At each end of a fuel cell stack a live copper collector, 0.5 mm thick and 228 by 42 mm, would touch the aluminium end plate, 228 by 64 mm. The collector also has short ears to y ±24.1, and a tab 18 mm wide that rises past the end plate's top edge. Keep them apart: 75 V at most, warm, clamped at 0.8 MPa for years.

From the common centre, six rod sleeves of 6 mm pass through at x -104, 0 and 104, y ±24.1. At x ±104, y 0 hydrogen crosses from end plate to cells. It is sealed by one O-ring on each port, 6 mm bore and 1.8 mm cord, which reaches from the end plate's face through your part and the collector to the first cell. It wants 15 to 20 % squeeze. Screws enter the end plate's edges, so don't overhang it. 24 a year.

The O-ring decides the thickness. It has to fill my part and the 0.5 mm collector together, and 1 mm makes that 1.5 mm, a squeeze of 0.3 / 1.8 = 17 %. A sheet 0.05 mm too thick would give only 14 %, so I order it to a close tolerance.

PET sheet holds 75 V many times over at 1 mm, takes 0.8 MPa without noticeable creep and absorbs little water. It is cut flat by laser, with no tool to pay for.

The outline is 228 by 60 mm. That reaches 9 mm past the copper's long edges, keeps 2.8 mm of material outside the sleeve holes, and stays 2 mm inside the end plate's long edges; there the tab has 1 mm of air. The sleeve holes are 6.2 mm and locate the sheet. The two port holes are 9.8 mm, 0.2 over the O-ring's outside, so they also hold the ring in place while the stack is built.

The part in FreeCAD (millimetres):

```python
"""Insulator."""

import FreeCAD as App
import Part
from FreeCAD import Vector

CELL_L = 228
CELL_H = 42
GAS_X = 104
INSULATOR_T = 1
GAS_RING = (6, 1.8)  # O-rings reach through insulator and collector, from end plate to cell, squeezed 17 %
GAS_RING_SEAT = GAS_RING[0] + 2 * GAS_RING[1] + 0.2
END_H = 64
TIE_HOLE = 6.2
TIE_Z = (CELL_H + TIE_HOLE) / 2
TIE_RODS = [(x, s * TIE_Z) for x in (-GAS_X, 0, GAS_X) for s in (-1, 1)]


def through(points, d, thickness):
    return [Part.makeCylinder(d / 2, thickness, Vector(x, y, 0)) for x, y in points]


GAS_HOLES = [(-GAS_X, 0), (GAS_X, 0)]

part = Part.makeBox(CELL_L, END_H - 4, INSULATOR_T, Vector(-CELL_L / 2, -(END_H - 4) / 2, 0))
part = part.cut(through(GAS_HOLES, GAS_RING_SEAT, INSULATOR_T) + through(TIE_RODS, TIE_HOLE, INSULATOR_T))

result = part
Part.show(result)
```
